Each side brush of a sweeping robot swings on an arm that hangs under the floor plate between two supports; this is the inboard one, 2,000 a year. Taking x from the nose and z from the floor, the floor plate's underside is at z 190. The arm's 10 mm pin sits at (213.8, 130.4) in a plain bush of 12 mm outside diameter. A lift motor is fixed to the inboard face. Its 8 mm shaft passes through at (269.2, 144.3), and its four M3 screws lie 11 mm behind and 36 mm ahead of the shaft, 14 mm to either side, on a line that climbs 18 degrees toward the nose. The two supports stand 62.6 mm apart, and a jammed brush twists them with 6 N m. Floor dust gets everywhere.

A jammed brush loads the supports as a couple, 6 / 0.0626 = 96 N fore and aft on each. That force lies in the plane of a plate set lengthwise, so a flat one is enough: over the 60 mm from pin to floor plate it bends a section nearly 100 mm deep, at little more than 1 MPa. I use 3 mm S235, laser-cut, which gives the bush its full seat and welds easily to the floor plate.

The outline is a plain hanging tongue, about 100 mm wide, that ends 18 mm below the pin with rounded corners. The pin and the shaft have the same 12 mm hole. At the pin it holds the bush; at the motor it clears the 8 mm shaft by 2 mm all round.

Welding pulls the two supports out of line, so the 12 mm holes are reamed in line with the opposite plate afterwards. Powder coat protects the plate with the frame.

CAD program (build123d, mm):

```python
"""Brush cheek."""

import math
from functools import cache
from build123d import *

PLATE = 3
FLOOR_Z = 190
BRUSH_X = 132
BRUSH_Y = 179
BRUSH_R = 171
BRUSH_TILT = 10
ARM_Z = 68
ARM_PIVOT = (98, 85)
CAM_X = 155
CAM_R = 18
LIFT_LEAN = 18
CHEEK_GAP = 29.8
BUSH_D = 12
LIFT_MOTOR_SCREWS = [(x, y) for x in (-11, 36) for y in (-14, 14)]


def sin(a):
    return math.sin(math.radians(a))


def cos(a):
    return math.cos(math.radians(a))


def tan(a):
    return math.tan(math.radians(a))


def place(at, z_dir, x_dir=None):
    return Location(Plane(at, x_dir=x_dir, z_dir=z_dir))


def figure(corners):
    """A closed face through corners (x, y), or (x, y, radius) where one is rounded."""
    spots, runs = [Vector(c[0], c[1]) for c in corners], []
    for k, corner in enumerate(corners):
        here = spots[k]
        if len(corner) < 3 or not corner[2]:
            runs.append([here])
            continue
        back, on = (spots[k - 1] - here).normalized(), (spots[(k + 1) % len(spots)] - here).normalized()
        half = back.get_angle(on) / 2
        runs.append([here + back * (corner[2] / tan(half)), here + (back + on).normalized() * (corner[2] / sin(half) - corner[2]), here + on * (corner[2] / tan(half))])
    edges = []
    for run, following in zip(runs, runs[1:] + runs[:1]):
        if len(run) == 3:
            edges.append(Edge.make_three_point_arc(*run))
        if (following[0] - run[-1]).length > 1e-6:
            edges.append(Edge.make_line(run[-1], following[0]))
    face = Face(Wire(edges))
    return face if face.normal_at().Z > 0 else -face


Y = Vector(0, 1, 0)


def brush_frame(side):
    """On the brush's axis, in the plane of its rim, whose front touches the floor."""
    return Location((BRUSH_X, side * BRUSH_Y, BRUSH_R * sin(BRUSH_TILT)), (0, -BRUSH_TILT, 0))


def point(frame, x=0, y=0, z=0):
    return (frame * Pos(x, y, z)).position


def arm_pivot(side):
    return point(brush_frame(side), ARM_PIVOT[0], 0, ARM_PIVOT[1])


def cam_centre(side):
    return point(brush_frame(side), CAM_X, 0, ARM_Z + PLATE + CAM_R)


def lift_frame(side):
    """On the inboard cheek: z along the lift motor's shaft, x toward its barrel."""
    return place(cam_centre(side) - Y * side * (CHEEK_GAP + PLATE), Y * side, (-cos(LIFT_LEAN), 0, sin(LIFT_LEAN)))


def cheek(screw_hole):
    pivot, cam = arm_pivot(1), cam_centre(1)
    with BuildPart() as plate:
        with BuildSketch(Plane.XZ):
            add(figure([(pivot.X - 20, FLOOR_Z), (pivot.X - 17, pivot.Z - 18, 12), (cam.X + 26, pivot.Z - 18, 10), (cam.X + 26, FLOOR_Z)]))
            with Locations((pivot.X, pivot.Z), (cam.X, cam.Z)):
                Circle(BUSH_D / 2, mode=Mode.SUBTRACT)
            with Locations(*[(p.X, p.Z) for p in (point(lift_frame(1), *s) for s in LIFT_MOTOR_SCREWS)]):
                Circle(screw_hole / 2, mode=Mode.SUBTRACT)
        extrude(amount=PLATE / 2, both=True)
    return plate.part


@cache
def make_brush_cheek():
    return cheek(3.4)


result = make_brush_cheek()
```
